- Purpose: lifts and lowers a microscope's stage by a rack, and lets the knobs slip when the stage is blocked.
- Runs loose on a 3 mm steel shaft. Positions are along the shaft from the rack's middle.
- Rack: ABS, module 0.5, 20 degree pressure angle, 6.2 mm wide at the teeth. Its pitch line lies 3.175 mm from the shaft's axis.
- Drive: a nylon cone on the shaft, 12 mm across at 10 mm to the left, its flank narrowing at 25 degrees to 7.8 mm across at 5.5 mm to the left. The arm's face lies at the cone's wide end and must not be touched.
- On the right, 3.8 mm from the middle, a 7 mm washer presses with 20 N toward the cone.
- The cone slips at no more than 0.07 N m.
- Quantity: 50,000 a year.

Teeth and clutch cup are one acetal moulding, which slides on both steel and nylon without a bush.

The rack's distance suits 12 teeth: 3 mm of pitch radius plus a profile shift of 0.35 modules, or 0.175 mm. Twelve teeth need a shift of at least 0.3 to avoid undercut roots. The teeth are 7.6 mm long, so they cover the rack with 0.7 mm to spare on each side. Each tooth is 0.06 mm under its nominal thickness, which allows for moulding errors.

At 0.07 N m the tooth force is 70 / 3 = 23 N. Over 6.2 mm that gives about 25 MPa at the root, well under acetal's strength.

The cup copies the cone's 25 degree flank. Its mouth stops 1.6 mm short of the arm, and its floor leaves 0.5 mm beyond the cone's end, so only the flanks touch. Outside, it widens to 14 mm at the mouth.

The 3.2 mm bore leaves 0.95 mm of material under the tooth roots.

The model, in FreeCAD:

```python
"""Pinion. Free on the shaft; its cup slips on the cone when the stage meets a stop or a specimen."""

from math import acos, cos, pi, radians, sin, tan
import FreeCAD as App
import Part
from FreeCAD import Vector

play = 0.1
shaft_d = 3
brake_x = 10
brake_d = 12
cone_angle = 25
cup_mouth = -8.4
cup_floor = -5
module = 0.5
teeth = 12
shift = 0.35
backlash = 0.12
pinion_w = 7.6
pitch_r = module * teeth / 2


def post(d, z0, z1, taper):
    """A round boss or cored hole, d across at z0, that narrows toward z1."""
    h = z1 - z0
    return Part.makeCone(d / 2, d / 2 - h * tan(radians(taper)), h, Vector(0, 0, z0))


def clutch_cone(length):
    return post(brake_d, -brake_x, length - brake_x, taper=cone_angle)


def spline(points):
    curve = Part.BSplineCurve()
    curve.interpolate(points)
    return curve.toShape()


base, root, tip = pitch_r * cos(radians(20)), pitch_r - (1.25 - shift) * module, pitch_r + (1 + shift) * module
involute = lambda r: tan(acos(base / r)) - acos(base / r)
half = (module * (pi / 2 + 2 * shift * tan(radians(20))) - backlash / 2) / (2 * pitch_r) + involute(pitch_r)
flank = [Vector(r * cos(half - involute(r)), r * sin(half - involute(r)), 0) for r in (base + (tip - base) * k / 5 for k in range(6))]
other_flank = [Vector(p.x, -p.y, 0) for p in reversed(flank)]

foot = Part.makePolygon([
    other_flank[-1],
    Vector(root - 0.2, -flank[0].y, 0),
    Vector(root - 0.2, flank[0].y, 0),
    flank[0],
])
outline = Part.Wire(foot.Edges + [
    spline(flank),
    Part.LineSegment(flank[-1], other_flank[0]).toShape(),
    spline(other_flank),
])
tooth = Part.Face(outline).extrude(Vector(0, 0, pinion_w / 2))

# Half the width of the gear, then the other half below it
gear = Part.makeCylinder(root, pinion_w / 2)
gear = gear.multiFuse([tooth.rotated(Vector(0, 0, 0), Vector(0, 0, 1), 360 * i / teeth) for i in range(teeth)])
gear = gear.removeSplitter()
gear = gear.fuse(gear.translated(Vector(0, 0, -pinion_w / 2)))

bore = Part.makeCylinder(shaft_d / 2 + play, pinion_w / 2 - cup_floor, Vector(0, 0, cup_floor))

pinion = (
    gear
    .fuse(post(brake_d + 2, cup_mouth, -pinion_w / 2, taper=20))
    .cut(clutch_cone(brake_x + cup_floor))
    .cut(bore)
    .removeSplitter()
)

result = pinion
Part.show(result)
```
